- Job: one of the two ends of a bench rack for 50 test tubes. It stands on the bench, holds three plates and gives a hold for four fingertips.
- Datum: bench, inner face, mid-width.
- Plates: 110 mm wide, top faces 13.5, 40 and 59 mm up, sliding in from the rear. Each has a 2 mm deck reaching 4.4 mm past the inner face. Its end turns down as a hook, 2 mm thick and 2 mm deep.
- A rear border, 2 mm wide and as deep as the hook, must stop the plate flush.
- Each hook has a central notch underneath: 0.8 mm deep, 3.6 mm wide at its mouth, with 45 degree flanks. Lifting the end's middle 0.8 mm takes 3.4 to 4.4 N.
- Loads: 10 N carried; 50 N outward pull at the hold. Lean on the plates: under 1.5 degrees.
- Plates come out by hand, without tools, for washing in detergent and dilute bleach.
- Room: 23 mm outward from the inner face, 70 mm high.
- 100,000 a year.

Three plates must slide in, click and then resist a 50 N pull, so each groove needs undercuts. Injection moulding in high-impact polystyrene gives them cheaply at 100,000 a year, and the material stands knocks.

Grooves 4.5 mm deep cross an 8 mm frame. Two lugs in each, 22 mm long, trap the hook with at least 0.25 mm of play. Slides from both edges form the passages behind them, which widen outward for release. The rear lugs also stop the plate's border.

A bump in the middle of the floor fits the hook's notch. Above it the roof arches 1.1 mm, because the plate must bow 0.8 mm to pass. At the corners the roof comes down to 0.05 mm over the plate's tip, which holds lean to about 1 degree.

The 74 x 17.5 mm hand slot fits between the two lower grooves. Pockets leave a 3 mm panel with 1.8 mm walls, thin enough to limit sink. Front-to-back symmetry lets one moulding serve either end.

The part in CadQuery (millimetres):

```python
"""End frame. The inner face lies on x = 0. It is symmetric, so one moulding serves both ends."""

from math import radians, tan
import cadquery as cq

WIDTH = 110
HEIGHT = 62
SEAT_Z, MIDDLE_Z, TOP_Z = LEVELS = 13.5, 40, 59  # top faces of the plates
DRAFT = 1
FIT_DRAFT, SHUT_DRAFT = 0.5, 3  # of faces that guide, and where a slide shuts on the core
PLAY = 0.25  # of a hook behind its lug and over the groove's floor
LEAD_IN = 0.5  # chamfer on top of the lugs' outer ends
FRAME_T = 8
PANEL, WALL = 3, 1.8  # the walls are 0.6 x the panel, against sink
CORNER_R, EDGE_R = 3, 1.5
FOOT_W = 9
SLOT_W, SLOT_R = 74, 0.5
POCKET_R, POCKET_FLOOR_R = 2, 1
GROOVE_D = 4.5
LUG_L, LUG_RAMP_L, LUG_RAMP_H = 22, 8, 0.3
TIP_GAP, ROOF_SLOPE = 0.05, 4
CATCH = 0.8  # the notch's depth
DETENT_L, DETENT_H, FLANK = 5, 1.5, 45
RELIEF = 1.1  # room over the deck, which bows up to pass the bump
DECK = 2
BORDER_H = 2  # ribs on the long edges; the hooks are as high
HOOK_W = 2
STOP_W = 2  # the rear border
PLATE_H = DECK + BORDER_H
FLOOR = PLATE_H + PLAY  # of a groove, below the plate's top face
LUG_T, LUG_H = GROOVE_D - HOOK_W - PLAY, FLOOR - DECK
LUG_OUT = WIDTH / 2 - STOP_W  # the rear border stops here, with the plate flush
LUG_IN = LUG_OUT - LUG_L
FOOT_Y, FOOT_H = (WIDTH - FOOT_W) / 2, SEAT_Z - FLOOR - WALL
SLOT_H = MIDDLE_Z - FLOOR - SEAT_Z - RELIEF - 2 * WALL
SLOT_Z = SEAT_Z + RELIEF + WALL + SLOT_H / 2


def hook_tunnels():
    """The passages behind a groove's two lugs; each widens toward its mouth, most on the lug's side and on top."""
    length = WIDTH / 2 - LUG_IN
    fit, shut = length * tan(radians(FIT_DRAFT)), length * tan(radians(SHUT_DRAFT))
    roof = LUG_H - LUG_RAMP_H - FLOOR
    plan = (
        cq.Workplane("XY")
        .polyline([(LUG_T, LUG_IN), (GROOVE_D, LUG_IN),
                   (GROOVE_D + fit, WIDTH / 2), (LUG_T - shut, WIDTH / 2)])
        .close()
        .extrude(HEIGHT, both=True)
    )
    side = (
        cq.Workplane("YZ")
        .polyline([(LUG_IN, -FLOOR), (WIDTH / 2, -FLOOR - fit),
                   (WIDTH / 2, roof + shut), (LUG_IN, roof)])
        .close()
        .extrude(FRAME_T)
    )
    return plan.intersect(side).mirror("XZ", union=True)


edge_y = WIDTH / 2
arch_y = edge_y - FOOT_W
feet = (
    cq.Workplane("YZ")
    .moveTo(arch_y, 2 * FOOT_H)
    .lineTo(arch_y, CORNER_R)
    .tangentArcPoint((CORNER_R, -CORNER_R))
    .lineTo(edge_y - CORNER_R, 0)
    .tangentArcPoint((CORNER_R, CORNER_R))
    .lineTo(edge_y, 2 * FOOT_H)
    .close()
    .extrude(FRAME_T, taper=DRAFT)
    .mirror("XZ", union=True)
)
hand_slot = (
    cq.Workplane("YZ", origin=(0, 0, SLOT_Z))
    .rect(SLOT_W - 2 * SLOT_R, SLOT_H - 2 * SLOT_R)
    .offset2D(SLOT_R)
    .extrude(FRAME_T, taper=-DRAFT)
)
frame = (
    cq.Workplane("YZ")
    .moveTo(-edge_y, FOOT_H)
    .lineTo(edge_y, FOOT_H)
    .lineTo(edge_y, HEIGHT - CORNER_R)
    .tangentArcPoint((-CORNER_R, CORNER_R))
    .lineTo(-edge_y + CORNER_R, HEIGHT)
    .tangentArcPoint((-CORNER_R, -CORNER_R))
    .close()
    .extrude(FRAME_T, taper=DRAFT)
    .union(feet)
    .cut(hand_slot)
    .faces(">X")
    .edges()
    .fillet(EDGE_R)
)

# Pockets core the inner face out to the panel
side_w = (WIDTH - SLOT_W) / 2 - 2 * WALL
side_y = (SLOT_W + 2 * WALL + side_w) / 2
upper_z = MIDDLE_Z + RELIEF + WALL
upper_h = TOP_Z - FLOOR - WALL - upper_z
foot_z = (FOOT_H + WALL) / 2
pockets = (
    cq.Workplane("YZ")
    .pushPoints([(0, upper_z + upper_h / 2)])
    .rect(WIDTH - 2 * WALL - 2 * POCKET_R, upper_h - 2 * POCKET_R)
    .pushPoints([(-side_y, SLOT_Z), (side_y, SLOT_Z)])
    .rect(side_w - 2 * POCKET_R, SLOT_H - 2 * POCKET_R)
    .pushPoints([(-FOOT_Y, foot_z), (FOOT_Y, foot_z)])
    .rect(FOOT_W - 2 * WALL - 2 * POCKET_R, FOOT_H - WALL - 2 * POCKET_R)
    .offset2D(POCKET_R)
    .extrude(FRAME_T - PANEL, taper=DRAFT)
    .faces(">X")
    .edges()
    .fillet(POCKET_FLOOR_R)
)
frame = frame.cut(pockets)

# Three grooves, open at both edges; the flat back wall guides the plate all the way
groove = (
    cq.Workplane("XZ")
    .polyline([(0, -FLOOR), (GROOVE_D, GROOVE_D * tan(radians(FIT_DRAFT)) - FLOOR),
               (GROOVE_D, TIP_GAP), (0, TIP_GAP + GROOVE_D * tan(radians(ROOF_SLOPE)))])
    .close()
    .extrude(WIDTH, both=True)
)

# Between the corners each roof rises in a flat arch
drop = GROOVE_D * tan(radians(FIT_DRAFT))
vault = (
    cq.Workplane("YZ")
    .moveTo(-LUG_OUT, 0)
    .threePointArc((0, RELIEF), (LUG_OUT, 0))
    .lineTo(LUG_OUT, -DECK)
    .lineTo(-LUG_OUT, -DECK)
    .close()
    .workplane(offset=GROOVE_D)
    .moveTo(-LUG_OUT + drop, -drop)
    .threePointArc((0, RELIEF - drop), (LUG_OUT - drop, -drop))
    .lineTo(LUG_OUT - drop, -DECK + drop)
    .lineTo(-LUG_OUT + drop, -DECK + drop)
    .close()
    .loft()
)

# Two lugs in each groove carry the deck and hold the hook
lugs = (
    cq.Workplane("YZ", origin=(LUG_T, 0, -DECK))
    .polyline([(LUG_IN, -LUG_H - WALL / 2), (LUG_OUT, -LUG_H - WALL / 2), (LUG_OUT, -LEAD_IN),
               (LUG_OUT - LEAD_IN, 0), (LUG_IN + LUG_RAMP_L, 0), (LUG_IN, -LUG_RAMP_H)])
    .close()
    .extrude(-LUG_T, taper=FIT_DRAFT)
    .mirror("XZ", union=True)
)
tunnels = hook_tunnels()

# The detents' bumps
crest = DETENT_L / 2 - DETENT_H / tan(radians(FLANK))
bump = (
    cq.Workplane("YZ", origin=(GROOVE_D, 0, CATCH - PLATE_H))
    .polyline([(-DETENT_L / 2, -DETENT_H), (DETENT_L / 2, -DETENT_H), (crest, 0), (-crest, 0)])
    .close()
    .extrude(-GROOVE_D, taper=FIT_DRAFT)
)

for z in LEVELS:
    level = (0, 0, z)
    frame = (
        frame.cut(groove.translate(level))
        .cut(vault.translate(level))
        .union(lugs.translate(level))
        .cut(tunnels.translate(level))
        .union(bump.translate(level))
    )

result = frame
```
